Each side of a welding robot's wrist fork has a toothed belt that needs a lid. Work from the bend axis, x forward, with heights from the outer face of the gasket.

The fork's side face runs from x = -221 to x = 48, is about 110 mm high and is symmetrical about its centre line. It has eight M4 threads, 9 mm deep, at x = -163, -112, -45 and 34, which lie 44.5, 48.5, 46 and 41 mm above and below that line. The gasket is 1.2 mm thick when squeezed.

On both sides a pulley turns at x = 0, and its screw rises to 16.3 mm. The motor's pulley, 26 mm across, rises to 15.6 mm. It is at x = -136.5 on one side and at x = -189 on the other. Spatter, splashes and knocks against fixtures are normal. We need 800 lids a year.

One lid can serve both sides if it is symmetrical and clears both motor pulleys. That gives one pattern for all 800 a year, and sand casting keeps the tooling cheap. A356 stands spatter and knocks that would spoil a plastic lid. It is cast rim down, faced, drilled and painted.

The outline follows the fork's face. The lid is 21 mm high with walls of 3.5 mm, so its roof lies 17.5 mm up on the inside, 1.2 mm above the highest screw. Above a short skirt the sides slope inward, which takes the corners away from fixtures.

Eight bosses, 13 mm wide, carry the screws. Their heads sit in 8.5 mm pockets, on seats 9 mm above the rim. At x = -163 and -112 the slope is low, so those four heads stand up to 2.2 and 3.4 mm proud on their outer side. A fixture can touch them there, but they are steel and bear knocks. An M4 x 16 screw then passes 9 mm of boss and 1.2 mm of gasket, and grips 5.8 mm of thread.

The part in build123d (millimetres):

```python
"""Side cover."""

import functools
import math
from typing import NamedTuple
from build123d import *

STOCK = 2  # machining allowance on castings
LEAD_IN = 0.5  # chamfer on turned edges and the mouths of seats
PITCH = {3: 0.5, 4: 0.7, 5: 0.8, 6: 1, 8: 1.25, 10: 1.5, 12: 1.75}
CLEAR = {3: 3.4, 4: 4.5, 5: 5.5, 6: 6.6, 8: 9, 10: 11, 16: 18}
DRILL_POINT = 140
NOTCH = 6  # each axis but 5 is set to zero with a gauge key of this width, pushed from outside into a slot through the rim at either side of its joint
FACE_CORD = 1.5  # cord of an O-ring that lies in a V-groove in a face; the groove is as deep as the cord is thick
UP = (Align.CENTER, Align.CENTER, Align.MIN)
HERE = Location()
WAYS = {"+X": (1, 0, 0), "-X": (-1, 0, 0), "+Y": (0, 1, 0), "-Y": (0, -1, 0), "+Z": (0, 0, 1), "-Z": (0, 0, -1)}


class Holes(NamedTuple):
    """Like holes in the face that looks toward way, at level. spots: the two other coordinates. kind: drill, tap, ream or flat (bottomed)."""
    way: str
    level: float
    spots: list
    d: float
    depth: float
    kind: str = "drill"
    sink: tuple = (0, 0)  # counterbore: diameter, depth
    fine: float = 0  # pitch of a fine thread
    frame: Location = HERE  # of a slanted face

    @property
    def pitch(self):
        return self.fine or PITCH[self.d]

    @property
    def core(self):
        return round(self.d - self.pitch + 0.01, 1)


class Seat(NamedTuple):
    """A round machined face or bore, cut from top down to floor. gap: the diameter that is already open in its floor."""
    way: str
    top: float
    floor: float
    d: float
    centre: tuple = (0, 0)
    gap: float = 0
    fit: bool = False  # a pilot or bearing seat, with a lead-in
    spigot: float = 0  # diameter of a pilot that stays standing in its middle
    lead: float = LEAD_IN


class Flat(NamedTuple):
    """A machined face inside an outline of (u, v, radius) corners, cut from top down to floor."""
    way: str
    top: float
    floor: float
    corners: list


class Channel(NamedTuple):
    """A milled arc round a centre, between two angles; its ends are round."""
    way: str
    top: float
    floor: float
    centre: tuple
    radius: float
    width: float
    angles: tuple


class Notch(NamedTuple):
    """A zero notch, which runs away from a centre between two radii; its ends are round."""
    way: str
    top: float
    floor: float
    centre: tuple
    angle: float
    radii: tuple


class Groove(NamedTuple):
    """A V-groove in a face, for an O-ring of this bore."""
    way: str
    level: float
    bore: float
    centre: tuple = (0, 0)


class Bevel(NamedTuple):
    """Breaks the outer lip of a channel; the point of the cutter runs tip deep."""
    channel: Channel
    size: float
    tip: float = 4

    @property
    def radius(self):
        return self.channel.radius + self.channel.width / 2 + self.size - self.tip


def point(way, level, spot=(0, 0)):
    u, v = spot
    return Vector({"X": (level, u, v), "Y": (u, level, v), "Z": (u, v, level)}[way[1]])


def facing(way, level, spot=(0, 0), turn=0):
    """The place whose z looks toward way."""
    return Location(Plane(point(way, level, spot), (0, 1, 0) if way[1] == "X" else (1, 0, 0), WAYS[way])) * Rot(0, 0, turn)


def across(axis, level):
    """The sketch plane square to an axis, with the two other coordinates as its own."""
    return {"X": Plane.YZ.offset(level), "Y": Plane.XZ.offset(-level), "Z": Plane.XY.offset(level)}[axis]


def polar(radius, angle, centre=(0, 0)):
    return centre[0] + radius * math.cos(math.radians(angle)), centre[1] + radius * math.sin(math.radians(angle))


def oblong(u0, u1, v0, v1, r=0):
    return [(u0, v0, r), (u1, v0, r), (u1, v1, r), (u0, v1, r)]


def mirrored(half):
    """Corners below the u axis, from left to right, and their images above it."""
    return half + [(u, -v, r) for u, v, r in reversed(half) if v]


def circles(corners, grow=0.0):
    """The rounds of an anticlockwise outline of (u, v, radius) corners, grown all round, as (u, v, radius) centres; hollow ones have a negative radius."""
    out = []
    for before, (u, v, r), after in zip(corners[-1:] + corners, corners, corners[1:] + corners[:1]):
        a, b = Vector(u - before[0], v - before[1]).normalized(), Vector(after[0] - u, after[1] - v).normalized()
        r = math.copysign(r, a.cross(b).Z)
        r = r + grow if r * (r + grow) > 0 else 0
        inward = (r - grow) / (1 + a.dot(b))
        out.append((u - inward * (a.Y + b.Y), v + inward * (a.X + b.X), r))
    return out


def tangents(rounds):
    """For each round, where the outline meets it, its middle, and where the outline leaves it."""
    heads = [math.atan2(d - b, c - a) - math.asin((s - r) / math.hypot(c - a, d - b)) for (a, b, r), (c, d, s) in zip(rounds, rounds[1:] + rounds[:1])]
    out = []
    for (u, v, r), come, go in zip(rounds, heads[-1:] + heads, heads):
        sweep = (go - come) % math.tau if r > 0 else -((come - go) % math.tau)
        out.append([(u + r * math.sin(t), v - r * math.cos(t)) for t in (come, come + sweep / 2, come + sweep)])
    return out


def wrapped(rounds, grow=0.0):
    """The face inside lines drawn taut round the circles, grown all round."""
    rounds = [(u, v, r + grow) for u, v, r in rounds]
    arcs, edges = tangents(rounds), []
    for (start, middle, end), following, (_, _, r) in zip(arcs, arcs[1:] + arcs[:1], rounds):
        edges += [Edge.make_three_point_arc(start, middle, end)] if r else []
        edges += [Edge.make_line(end, following[0])] if math.dist(end, following[0]) > 1e-4 else []
    return Face(Wire(edges))


def outline(corners, grow=0.0):
    return wrapped(circles(corners, grow))


def arc_slot(centre, radius, width, angles):
    half, (first, last) = width / 2, angles
    inner, outer = ([polar(r, a, centre) for a in (first, (first + last) / 2, last)] for r in (radius - half, radius + half))
    tips = [polar(half, a + turn, polar(radius, a, centre)) for a, turn in ((first, -90), (last, 90))]
    return Face(Wire([Edge.make_three_point_arc(*three) for three in (outer, (outer[2], tips[1], inner[2]), inner[::-1], (inner[0], tips[0], outer[0]))]))


def rod(axis, start, end, d, centre=(0, 0), mode=Mode.ADD):
    with Locations(facing("+" + axis, min(start, end), centre)):
        Cylinder(d / 2, abs(end - start), align=UP, mode=mode)


def half_section(points):
    """The face of (radius, z) points, for revolving about z."""
    return Face(Wire.make_polygon([(r, 0, z) for r, z in points]))


def hole_section(h):
    """Threads are plain, at the major diameter; the tap drill runs on three pitches."""
    cone = 1 / math.tan(math.radians(DRILL_POINT / 2))
    r, (sink_d, sink_depth) = h.d / 2, h.sink
    mouth = [(0, 0.1), (sink_d / 2, 0.1), (sink_d / 2, -sink_depth), (r, -sink_depth)] if sink_d else [(0, 0.1), (r, 0.1)]
    if h.kind == "tap":
        core, end = h.core / 2, h.depth + 3 * h.pitch
        return half_section(mouth + [(r, -h.depth), (core, -h.depth), (core, -end), (0, -end - core * cone)])
    return half_section(mouth + [(r, -h.depth), (0, -h.depth - r * cone * (h.kind != "flat"))])


def machine(*features):
    """Cuts seats, flats, channels, bevels, grooves and holes from the part that is being built."""
    tools = []
    for f in features:
        if isinstance(f, Holes):
            hole = Solid.revolve(hole_section(f), 360, Axis.Z)
            tools += [hole.moved(f.frame * facing(f.way, f.level, spot)) for spot in f.spots]
        elif isinstance(f, Seat):
            r, depth = f.d / 2, abs(f.top - f.floor)
            mouth = [(r + f.lead, 0), (r, -f.lead)] if f.fit else [(r, 0)]
            section = half_section([(f.spigot / 2, 0), *mouth, (r, -depth), (f.spigot / 2, -depth)])
            tools.append(Solid.revolve(section, 360, Axis.Z).moved(facing(f.way, f.top, f.centre)))
        elif isinstance(f, Groove):
            r = (f.bore + FACE_CORD) / 2
            tools.append(Solid.revolve(half_section([(r - FACE_CORD, 0), (r + FACE_CORD, 0), (r, -FACE_CORD)]), 360, Axis.Z).moved(facing(f.way, f.level, f.centre)))
        elif isinstance(f, Bevel):
            c, down = f.channel, point(f.channel.way, -sum(WAYS[f.channel.way]))
            plane, section = across(c.way[1], c.top), [(f.radius - f.tip, 0), (f.radius + f.tip, 0), (f.radius, f.tip * down.dot(across(c.way[1], 0).z_dir))]
            tools.append(plane * Pos(*c.centre) * Rot(0, 0, c.angles[0]) * Solid.revolve(half_section(section), c.angles[1] - c.angles[0], Axis.Z))
            tools += [Solid.make_cone(f.tip - 0.02, 0, f.tip - 0.02, Plane(point(c.way, c.top, polar(f.radius, angle, c.centre)), z_dir=down)) for angle in c.angles]
        else:
            if isinstance(f, Channel):
                face = arc_slot(f.centre, f.radius, f.width, f.angles)
            elif isinstance(f, Notch):
                face = wrapped([(*polar(r, f.angle, f.centre), NOTCH / 2) for r in f.radii])
            else:
                face = outline(f.corners)
            tools.append(Solid.extrude(across(f.way[1], f.top) * face, point(f.way, f.floor - f.top)))
    add(tools, mode=Mode.SUBTRACT)


def rim_face(half_x, half_y, centre=(0, 0)):
    return Flat("-Z", -2 * STOCK, 0, oblong(centre[0] - half_x - 4, centre[0] + half_x + 4, centre[1] - half_y - 4, centre[1] + half_y + 4))


def tiers(rows, mode=Mode.ADD):
    """A solid with straight slopes between (z, face) rows."""
    return loft([Pos(0, 0, z) * face for z, face in rows], ruled=True, mode=mode)


COVER_SINK = 8.5


def bosses(spots, d, height):
    """Leaves screw bosses standing in a cover's core."""
    for spot in spots:
        rod("Z", -STOCK - 1, height, d, spot, mode=Mode.SUBTRACT)


FORK_SIDE = mirrored([(-221, -50, 45), (-135, -55.5, 500), (-45, -54, 600), (48, -48, 16)])
COVER_SCREWS = [(x, way * z) for x, z in ((-163, 44.5), (-112, 48.5), (-45, 46), (34, 41)) for way in (-1, 1)]
SIDE_COVER_HEIGHT, SIDE_COVER_WALL = 21, 3.5
SIDE_COVER_CROWN = mirrored([(-203, -21, 19), (-135, -24, 200), (-45, -42, 200), (37, -38, 10)])
SIDE_COVER_SHOULDER = mirrored([(-212, -34, 31), (-135, -36, 400), (-45, -47, 300), (42, -43, 13)])
SIDE_COVER_RIM = rim_face(135, 56, (-86.5, 0))
SIDE_COVER_HOLES = Holes("+Z", SIDE_COVER_HEIGHT, COVER_SCREWS, CLEAR[4], SIDE_COVER_HEIGHT + STOCK, sink=(COVER_SINK, SIDE_COVER_HEIGHT - 9))


def side_cover_body(inset, low):
    skirt = 8 - inset / 2
    tiers([(low, outline(FORK_SIDE, 0.1 - inset)), (skirt, outline(FORK_SIDE, -0.4 - inset))])
    loft([Pos(0, 0, skirt) * outline(FORK_SIDE, -0.4 - inset), Pos(0, 0, 17.5 - 0.8 * inset) * outline(SIDE_COVER_SHOULDER, -0.7 * inset),
          Pos(0, 0, SIDE_COVER_HEIGHT - inset) * outline(SIDE_COVER_CROWN, -0.3 * inset)], ruled=True)


@functools.cache
def side_cover_skin():
    with BuildPart() as cover:
        side_cover_body(0, -STOCK)
    return cover.part


@functools.cache
def side_cover_room():
    with BuildPart() as room:
        side_cover_body(SIDE_COVER_WALL, -STOCK - 1)
        bosses(COVER_SCREWS, 13, SIDE_COVER_HEIGHT)
    return room.part


@functools.cache
def make_side_cover():
    with BuildPart() as cover:
        add(side_cover_skin())
        add(side_cover_room(), mode=Mode.SUBTRACT)
        machine(SIDE_COVER_RIM, SIDE_COVER_HOLES)
    return cover.part


result = make_side_cover()
```
